The cylinder block of a three-plunger water pump sits between plunger guide and head. Datum: the guide's face, on the pump's axis; z towards the head, in mm.

- Plungers: 12 in diameter, on radius 21 at 90, 210 and 330 degrees. Their ends move between z = 11.7 and 16.8.
- Each has a water seal, 22 x 6, backed by a 22 mm ring that stands 3 out of the guide and must centre the block.
- Each cylinder needs an inlet and an outlet valve: cartridges 10 in diameter, 8 long, put in from the head's side.
- Head: bears at z = 28. Its pressure chamber reaches radius 14.6; its suction ring lies between radii 27.3 and 32.7. O-ring grooves, 3 wide, lie on radii 20.5 and 38.
- Four M8 bolts pass at (±25, ±38).
- Pressure pulses to 14.4 MPa, 50 a second; cold tap water and traces of soap.
- 100,000 a year.

Pulsing pressure calls for sound metal without casting pores, so the block is forged in 6061-T6 aluminium, bored, and anodised against the water.

Outlet valves go on radius 12 and inlet valves on radius 30, under the head's two chambers. Their 10 mm bores leave nearly 7 mm of land between their lead-ins, and the inner O-ring seals on it.

Each cylinder has a 22 mm bore, 9 mm deep, for ring and seal, then a 14 mm chamber to z = 18. That leaves 1.2 mm beyond the plunger. A 7 mm hole behind each valve breaks into the chamber's side, so no cross drilling or plugs are needed.

Towards the guide, the forging shrinks to separate bosses round cylinders and bolts, which saves weight. The thinnest wall round a seal is about 3.5 mm, from radius 11 to 14.5. That is thick for its bore, where the stress reaches 14.4 x (14.5² + 11²) / (14.5² - 11²) = 53 MPa. This is far below the alloy's yield of about 275 MPa, but at 50 pulses a second fatigue decides: the stress swings 27 MPa either side of a mean of 27. With a fatigue strength of about 97 MPa at 500 million reversals and a tensile strength of about 310 MPa, Goodman's sum is 27 / 97 + 27 / 310 = 0.37. It may reach 1, which leaves room for what anodising and sharp edges take off. Lead-ins protect the seals as they are pressed in.

The part in OpenSCAD (millimetres):

```openscad
// Cylinder block.

$fn = 96;
eps = 0.01;

LEAD = 0.6;  // the 30 degree lead-in of every bore that takes a seal or a pressed part
LEAD_L = 1.04;

function polar(r, angle) = [r * cos(angle), r * sin(angle)];

PLUNGER_CIRCLE = 21;
CYLINDERS = [90, 210, 330];
BLOCK_H = 28;
WATER_SEAL = [22, 6];
SUPPORT_H = 5;
SUPPORT_SUNK = 2;
PUMP_BOLTS = [for (x = [-25, 25], y = [-38, 38]) [x, y]];
HEAD_R = 42;
BLOCK_T = 17;
VALVE = [10, 8];
OUTLET_CIRCLE = 12;
INLET_CIRCLE = 30;

function at_cylinders(circle = PLUNGER_CIRCLE) = [for (a = CYLINDERS) polar(circle, a)];

valves = concat(at_cylinders(OUTLET_CIRCLE), at_cylinders(INLET_CIRCLE));

// A round boss of diameter d at z0, which narrows by its draft down to z1.
module post(d, z0, z1, lean = 0) {
    h = z0 - z1;
    translate([0, 0, z1])
        cylinder(h = h, r1 = d / 2 - h * tan(lean), r2 = d / 2);
}

// A bore along z with a lead-in at its mouth.
module seal_bore(d, mouth, floor_z) {
    dir = sign(floor_z - mouth);
    rotate_extrude()
        polygon([
            [0, mouth - dir * eps],
            [d / 2 + LEAD, mouth - dir * eps],
            [d / 2 + LEAD, mouth],
            [d / 2, mouth + dir * LEAD_L],
            [d / 2, floor_z],
            [0, floor_z]
        ]);
}

// Round the bolt, reaching in to the wall.
module lug(x, y, d = 18) {
    reach = 1 - 4.5 / norm([x, y]);
    r = d / 2 - 1.5;
    translate([x * reach, y * reach, BLOCK_H - BLOCK_T])
        rotate(atan2(y, x))
            hull()
                for (i = [-1, 1], j = [-1, 1])
                    translate([i * ((d + 9) / 2 - r), j * (d / 2 - r), 0])
                        cylinder(h = BLOCK_T, r1 = r - BLOCK_T * tan(1.5), r2 = r);
}

module cylinder_block_forging() {
    post(2 * HEAD_R, BLOCK_H, BLOCK_H - BLOCK_T, lean = 2, $fn = 192);
    for (p = PUMP_BOLTS)
        lug(p.x, p.y);
    for (p = at_cylinders())
        translate(p) post(30, BLOCK_H - BLOCK_T + 1, 0, lean = 3);
    for (p = PUMP_BOLTS)
        translate(p) post(16.2, BLOCK_H - BLOCK_T + 1, 0, lean = 2);
}

difference() {
    cylinder_block_forging();

    for (p = valves)
        translate(p) seal_bore(VALVE[0], BLOCK_H, BLOCK_H - VALVE[1]);
    for (p = at_cylinders())
        translate(p) seal_bore(WATER_SEAL[0], 0, SUPPORT_H - SUPPORT_SUNK + WATER_SEAL[1]);

    for (p = valves)
        translate([p.x, p.y, BLOCK_H - 13]) cylinder(h = 13 + eps, d = 7);
    for (p = PUMP_BOLTS)
        translate([p.x, p.y, -1]) cylinder(h = BLOCK_H + 2, d = 9);
    for (p = at_cylinders())
        translate([p.x, p.y, -eps]) cylinder(h = 18 + eps, d = 14);
}
```
